Two circuit boards have to stand upright in a robot's chest, facing a service hatch. The part that carries them spans the gap between two upright side plates, whose inner faces are 138 mm apart.

Take the middle of that gap and the lower pair of screw holes as the datum. Each side plate has M4 clearance holes at 0 and 96 mm height; the screws come from outside. The boards' mounting face should be 17 mm in front of the line of these holes.

- The computer has holes on 58 x 49 mm, centred at 17 mm height.
- The controller has holes on 102 x 100 mm, centred at 105 mm height.

Both stand on press-in standoffs that need 4.2 mm holes. Plugs are pushed in from the front with up to 50 N. Leads pass behind and below. It is dry in there. Ten a year.

A flat plate with a flange at each side is enough, because both boards face the same way. I make it from 3 mm 5052 aluminium by laser, with two bends. The sheet is thick enough for pressed-in standoffs and nuts.

The flanges point backwards, away from the boards, and their outer faces are 138 mm apart to meet the side plates. Each is 128 mm long and has two 5.4 mm holes for M4 clinch nuts. A fitter can then drive the screws from outside without holding a nut.

The plate is 184 mm high, which covers both hole patterns. The outermost standoff holes are 51 mm from the middle and the bends start at 63 mm, so no hole is distorted.

A 50 N push in the middle of the span gives 50 x 138 / 4 = 1,725 N mm. Over a section modulus of 276 mm³ that is about 6 MPa.

CAD program (FreeCAD, mm):

```python
"""Tray. x runs across from the middle of the gap, y up and z forward to the boards, with the plate's back on z = 0.
The brief's datum, the lower pair of screw holes, lies at y = 526 and z = -14."""

import math
import FreeCAD as App
import Part
from FreeCAD import Vector

PLATE = 3
CLINCH_HOLE = {4: 5.4, 6: 8.7}
STANDOFF_HOLE = {2.5: 4.2, 3: 4.2, 4: 7.1}
CHEST_Y = 69
TRAY_X, TRAY_Z, TRAY_H = -58, 504, 184
TRAY_FLANGE, TRAY_FLANGE_Z, TRAY_SCREW_X, TRAY_SCREW_Z = 24, (512, 640), -44, (526, 622)
COMPUTER_MIDDLE = (10, 543)
COMPUTER_HOLES = [(x, y) for x in (-39, 19) for y in (-24.5, 24.5)]
BOARD_Z = 631
BOARD_HOLES = [(x, y) for x in (-51, 51) for y in (-50, 50)]


def pierce(plate, middle, points, d):
    """Round holes in the plate, at points around a middle."""
    x0, y0 = middle
    return plate.cut([Part.makeCylinder(d / 2, PLATE + 2, Vector(x0 + x, y0 + y, -1)) for x, y in points])


def flange_section(reach, y):
    """The section of a flange and its bend, down from the plate's edge at x = reach."""
    def point(x, z):
        return Vector(reach + x, y, z)

    def middle_of_bend(r):
        return point(r * math.sin(math.radians(45)), -PLATE + r * math.cos(math.radians(45)))

    inner, outer = PLATE, 2 * PLATE
    edges = [
        Part.LineSegment(point(0, 0), point(0, PLATE)),
        Part.Arc(point(0, PLATE), middle_of_bend(outer), point(outer, -PLATE)),
        Part.LineSegment(point(outer, -PLATE), point(outer, -TRAY_FLANGE)),
        Part.LineSegment(point(outer, -TRAY_FLANGE), point(inner, -TRAY_FLANGE)),
        Part.LineSegment(point(inner, -TRAY_FLANGE), point(inner, -PLATE)),
        Part.Arc(point(inner, -PLATE), middle_of_bend(inner), point(0, 0)),
    ]
    return Part.Face(Part.Wire([e.toShape() for e in edges]))


half, long = CHEST_Y - 2 * PLATE, TRAY_FLANGE_Z[1] - TRAY_FLANGE_Z[0]

plate = Part.makeBox(2 * half, TRAY_H, PLATE, Vector(-half, TRAY_Z, 0))
plate = plate.makeFillet(4, [e for e in plate.Edges if abs(e.BoundBox.ZLength - PLATE) < 0.01])
plate = pierce(plate, (0, BOARD_Z), BOARD_HOLES, STANDOFF_HOLE[3])
plate = pierce(plate, COMPUTER_MIDDLE, COMPUTER_HOLES, STANDOFF_HOLE[2.5])

flange = flange_section(half, TRAY_FLANGE_Z[0]).extrude(Vector(0, long, 0))
flange = flange.cut([
    Part.makeCylinder(CLINCH_HOLE[4] / 2, 2 * PLATE + 2, Vector(half, z, TRAY_X - TRAY_SCREW_X), Vector(1, 0, 0))
    for z in TRAY_SCREW_Z
])

tray = plate.multiFuse([flange, flange.mirror(Vector(0, 0, 0), Vector(1, 0, 0))]).removeSplitter()

result = tray
Part.show(result)
```
